- Carries 13 air valves, 3.7 kg in all, inside a sheet-steel cabinet.
- Datum: the middle of the cabinet's back; x across, y up.
- Cabinet: 341 x 466 mm inside, back 1.9 mm thick. Four M8 screws hang it at (±75, -130) and (±75, 140), and pass through this part.
- Large valves at x = 112; y = -152, -96, -28, 40 and 90.
- Small valves at (-52, 20), (-52, -45), (-52, 90), (-52, -95), (48, -45), (48, 80), (48, 20) and (-118, -45).
- Each valve has two M5 screws, 20 mm to either side in x, which reach 5.5 mm past its foot.
- Valves are changed from the front only.
- Indoors, some condensation. 150 a year.

Since nobody can reach behind the cabinet, the valves screw into threads in the plate itself. At 6.35 mm it is thicker than the 5.5 mm that the M5 screws reach, so no tip touches the cabinet's back, and the thread still has nearly seven turns.

The plate is mild steel S235, laser-cut with all its holes in one set-up; 26 of them are then tapped M5. Zinc plating keeps rust out of the threads.

Its size, 300 x 370 mm, covers every valve's screws with at least 9 mm of steel to the edge, and leaves about 20 mm to the cabinet's sides. The four M8 hanging screws pass through 9 mm holes, so the plate also spreads their clamping force over the thin sheet.

CAD program (CadQuery, mm):

```python
"""Cabinet valve plate."""

import cadquery as cq

T6 = 6.35
CLEAR = {5: 5.5, 6: 6.6, 8: 9, 10: 11, 12: 13.5, 16: 17.5, 18: 20, 20: 22, 24: 25}
CABINET_W = 345
CABINET_H = 470
CABINET_SCREWS = [(x, z) for x in (-75, 75) for z in (-130, 140)]
VALVE_SCREW_X = 20
BLOCK_X = 112
BLOCK_START = -180
BLOCK_GAP = 6
BLOCK_WIDTHS = {"shut-off": 56, "line": 44, "relay": 80, "lowering": 44, "holding": 44}
CABINET_VALVES = {**{name: (BLOCK_X, BLOCK_START + sum([*BLOCK_WIDTHS.values()][:k]) + k * BLOCK_GAP + width / 2) for k, (name, width) in enumerate(BLOCK_WIDTHS.items())},
                  "regulator": (-52, 20), "shuttle": (-52, -45), "limiter": (48, -45), "brake": (-52, 90), "counter": (-52, -95),
                  "ramp": (-118, -45), "guard": (48, 80), "landing": (48, 20)}


def valve_screws(spots):
    return [(x + side * VALVE_SCREW_X, y) for x, y in spots for side in (-1, 1)]


result = (
    cq.Workplane("XY")
    .box(CABINET_W - 45, CABINET_H - 100, T6, centered=(True, True, False))
    .edges("|Z").fillet(10)
    .faces(">Z").workplane(origin=(0, 0, T6))
    .pushPoints(CABINET_SCREWS).hole(CLEAR[8])
    .faces(">Z").workplane(origin=(0, 0, T6))
    .pushPoints(valve_screws(CABINET_VALVES.values())).hole(5)
)
```
